A 3 kg floor robot needs a removable cover under its battery, a 200 g pack of 132 × 37 mm that lies on the cover, centred 67 mm ahead of the robot's centre (the datum, with heights from the floor). The chassis face is flat at height 14, with holes for 2.9 mm screws at x ±14, ±58 and ±51, which are 95, 39 and 124 ahead; the cover must close the battery bay (x ±67, 48 to 86 ahead), its plug pocket (x ±21, back to 33 ahead) and a 7 mm hole at x 10, 25 ahead. It must clear a caster well of radius 21.3 at 125 ahead, charging contacts 16 wide at x ±37 from 110 ahead forwards, sensors of 14 × 7 at x ±61, 131 ahead, turned 25°, brush bearings of diameter 10.3 at x ±97, 98 ahead, and the bumper's two tabs (x ±16 to ±36, heights 11.7 to 13.7, back to 139.5 ahead when the bumper is pushed in), staying within radius 147.6 and above height 9, for 60,000 robots a year.

The cover carries only 2 N of battery and a light push from its foam pads, but it has to close several openings and avoid nine obstacles in one plane. A flat ABS plate, injection moulded, does this in a plain two-plate mould, because every opening lies in the direction of pull.

The plate is 2 mm thick, from height 12 to 14. Five ribs, 1.4 wide and 1 high, stiffen it under the pack. Its rear part is 142 wide and runs back to 8 mm ahead of centre, past the pocket and the small hole. The front widens to radius 147, but between x ±46 it stops at 136 ahead, which leaves 3.5 mm to the bumper's tabs when they are pushed in.

The cut-outs leave room for assembly: radius 21.5 round the caster, 18 wide at the contacts, 16 × 10 at the sensors and diameter 11.6 at the brush bearings.

Each screw head bears on the full 2 mm and sits in a collar 2 mm high. The collar ends at height 10.

The part in CadQuery (millimetres):

```python
"""Bottom cover. The origin is the robot's centre at floor height; -Y is ahead, +X is left and Z is up."""

import cadquery as cq

SIDES = (1, -1)  # left, right
DRAFT = 1
CLEAR = {1.8: 2, 2.2: 2.5, 2.9: 3.3}
FAR = 200
FLOOR_Z = 14
COVER_SCREWS = [(s * x, y) for x, y in ((14, -95), (58, -39), (51, -124)) for s in SIDES]
COVER_Z, COVER_R, COVER_X, COVER_Y = 12, 147, 71, (-84, -8)
CLIFF_R, CLIFF_ANGLE = 144.5, 25
CLIFF_BODY = (14, 7)
CASTER_Y = -125
WELL_R = 21
BRUSH_AT = (97, -98)
BATTERY = (132, 37, 19)
BATTERY_Y = -67
PLATE_X = 37
PLATE_Y = -114
PLATE_W = 16

THICKNESS = FLOOR_Z - COVER_Z


def level(x=0, y=0):
    """A workplane at the underside of the plate."""
    return cq.Workplane("XY", origin=(x, y, COVER_Z))


def rounded(length, width, r, x=0, y=0):
    """A block as thick as the plate, centred on x and y, with corner radius r."""
    return level(x, y).rect(length, width).extrude(THICKNESS).edges("|Z").fillet(r)


# Plate
cover = (
    level()
    .circle(COVER_R)
    .extrude(THICKNESS)
    .cut(level(0, COVER_Y[0] + FAR).rect(2 * FAR, 2 * FAR).extrude(THICKNESS))
    .union(rounded(2 * COVER_X, 100, 6, 0, COVER_Y[1] - 50))
    .cut(level(0, CASTER_Y).circle(WELL_R + 0.5).extrude(THICKNESS))
    .cut(level(0, -146).rect(2 * PLATE_X + PLATE_W + 2, 20).extrude(THICKNESS))
)
for s in SIDES:
    cliff = rounded(CLIFF_BODY[0] + 2, CLIFF_BODY[1] + 3, 1.5, 0, -CLIFF_R)
    cover = (
        cover.cut(rounded(PLATE_W + 2, 40, 1.5, s * PLATE_X, PLATE_Y + 5 - 20))
        .cut(cliff.rotate((0, 0, 0), (0, 0, 1), s * CLIFF_ANGLE))
        .cut(level(s * BRUSH_AT[0], BRUSH_AT[1]).circle(5.8).extrude(THICKNESS))
    )

# Screw posts, open from below
cover = (
    cover.copyWorkplane(cq.Workplane("back", origin=(0, 0, COVER_Z)))
    .pushPoints(COVER_SCREWS)
    .circle(8.6 / 2)
    .extrude(2, taper=5)
    .copyWorkplane(cq.Workplane("back", origin=(0, 0, COVER_Z - 2)))
    .pushPoints(COVER_SCREWS)
    .cboreHole(CLEAR[2.9], 6.2, 2)
)

# Ribs under the battery
cover = (
    cover.copyWorkplane(cq.Workplane("back", origin=(0, BATTERY_Y, COVER_Z)))
    .rarray(20, 1, 5, 1)
    .rect(2 * 0.7, BATTERY[1])
    .extrude(1, taper=DRAFT)
)

result = cover
```
